Design the bottom plate of a quadcopter's arm clamp. It also forms the floor of the nose and takes the landing load.

From the craft's centre, x across and y toward the tail, in mm:
- Arms 5.72 thick lie on top. M3 screws pass up at (±21.84, ±20.21), (±9.69, ±11.07) and (±15.25, ±15.25). The first four have washers 10.5 across beneath.
- Two M3 posts stand on top at (±12.2, -68.5), with a bumper below them.
- Two upright camera plates, 1.52 thick, locate here with tabs 6 long at (±11.06, -61.5).
- The landing gear is held by M3 screws from below at (0, ±18). They need threads that fit inside the arm gap. Its feet press at x = ±18.6 to 24, y = ±12.2, mostly under the arms, with up to 300 N on one.
- Four 1.2 mm wires rise through the nose near (0, -61). They are wound round the bumper and come up there three times, so twelve strands need room.

Each arm adds 122 N and 108 N at its screws. Dry outdoor use; 300 a year.

Most of this plate is a clamp face and a set of holes, so flat sheet does the job: 6061-T6, 2.28 mm, laser-cut and anodised. The grade lets two M3 nuts be clinched in 4.2 mm drilled holes for the landing gear. They stand up into the arm gap, where 5.72 mm is free.

In the middle the plate stops 5.5 mm behind the rear landing-gear screw, since nothing farther back needs it. Over its rear lobes it is 100 mm long. Lobes at the outer arm screws carry the full face of the 10.5 mm washers. The landing feet press mostly where an arm lies above, so most of their load goes straight into the arm and bends the sheet little.

The camera slots are 6.16 x 1.68 mm, which gives the tabs 0.16 mm of play. A five-sided window in the nose passes the wires. Two drop-shaped holes, a slot and a centre vent save mass.

The model, in CadQuery:

```python
"""Lower plate."""

import math
import cadquery as cq

MOTOR_X, MOTOR_Y = 116, 91
PLATE_T = 2.28
CHEEK_T = 1.52
M3_HOLE = 3.2
CLINCH_HOLE = 4.2
HALF_W, STANDOFF_X, NOSE_Y = 15.5, 12.2, -68.5
OUTER_BOLT = 117.8
INNER_BOLT = 133
STACK = 30.5  # 30.5 x 30.5 stack pattern, M3
ARM_ANGLE = math.atan2(MOTOR_Y - STACK / 2, MOTOR_X - STACK / 2)  # each arm points at its stack screw
MOUNT_Y = 18
MOUNT_EDGE = 5.5
LOWER_SIDE = [(HALF_W, -71.7, 3), (HALF_W, -34.5, 16), (31.5, -20.5, 5.8), (19, -6, 10), (19, 6, 10), (32, 21, 5.8), (21, 27.5, 5.8), (12, MOUNT_Y + MOUNT_EDGE, 10)]
NOSE_TIP = (0, -73.4, 40)
CAMERA_W = 20
FRICTION_T = 0.3
CHEEK_X = CAMERA_W / 2 + FRICTION_T
TAB_Y = -61.5
TAB_L = 6
TAB_PLAY = 0.16
CORNERS = [(1, -1), (-1, -1), (-1, 1), (1, 1)]


def arm_bolts(distance):
    """One point on each arm, at a distance inward from its motor."""
    x = MOTOR_X - distance * math.cos(ARM_ANGLE)
    y = MOTOR_Y - distance * math.sin(ARM_ANGLE)
    return [(side * x, end * y) for side, end in CORNERS]


def square(pitch, y=0):
    return [(side * pitch / 2, y + end * pitch / 2) for side, end in CORNERS]


def pair(x, y):
    return [(-x, y), (x, y)]


OUTER_BOLTS = arm_bolts(OUTER_BOLT)
INNER_BOLTS = arm_bolts(INNER_BOLT)
STACK_BOLTS = square(STACK)
MOUNT_BOLTS = [(0, -MOUNT_Y), (0, MOUNT_Y)]
FRONT_POSTS = pair(STANDOFF_X, NOSE_Y)
TAB_SLOTS = pair(CHEEK_X + CHEEK_T / 2, TAB_Y)


def outline(corners):
    """A polygon through (x, y, radius) corners."""
    points = [(x, y) for x, y, _ in corners]
    sketch = cq.Sketch().polygon(points + points[:1])
    for x, y, radius in corners:
        corner = cq.selectors.NearestToPointSelector((x, y, 0))
        sketch = sketch.reset().vertices(corner).fillet(radius)
    return sketch.reset()


def both_sides(half):
    """Corners at x >= 0, and their mirror images."""
    return half + [(-x, *rest) for x, *rest in reversed(half) if x]


LOWER_HOLES = {M3_HOLE: OUTER_BOLTS + INNER_BOLTS + STACK_BOLTS + FRONT_POSTS, CLINCH_HOLE: MOUNT_BOLTS}
TAB_SLOT = (CHEEK_T + TAB_PLAY, TAB_L + TAB_PLAY, 0.2)
CENTRE_VENT = [(0, -10, 2), (10, 0, 2), (0, 10, 2), (-10, 0, 2)]
NOSE_VENT, NOSE_VENT_Y = (14, 6), -27.5


def prism(corners, x=0, y=0):
    return cq.Workplane("XY", origin=(x, y, 0)).placeSketch(outline(corners)).extrude(PLATE_T)


def make_lower_plate():
    drop = [(0.6, -10, 1.3), (3.6, 1.5, 2), (0, 4.5, 2), (-3.2, 1.5, 2)]
    plate = prism(both_sides([NOSE_TIP, *LOWER_SIDE]))
    for d, places in LOWER_HOLES.items():
        plate = plate.pushPoints(places).circle(d / 2).cutThruAll()

    width, length, radius = TAB_SLOT
    tab_slots = (
        cq.Workplane("XY")
        .pushPoints(TAB_SLOTS)
        .rect(width, length)
        .extrude(PLATE_T)
        .edges("|Z")
        .fillet(radius)
    )
    drop_vent = prism(drop, 7.4, -39)
    return (
        plate.cut(tab_slots)
        .cut(prism(both_sides([(0, -66.5, 3), (7, -61.5, 2), (2.4, -45.5, 2)])))
        .cut(drop_vent)
        .cut(drop_vent.mirror("YZ"))
        .cut(prism(CENTRE_VENT))
        .pushPoints([(0, NOSE_VENT_Y)])
        .slot2D(*NOSE_VENT)
        .cutThruAll()
    )


result = make_lower_plate()
```
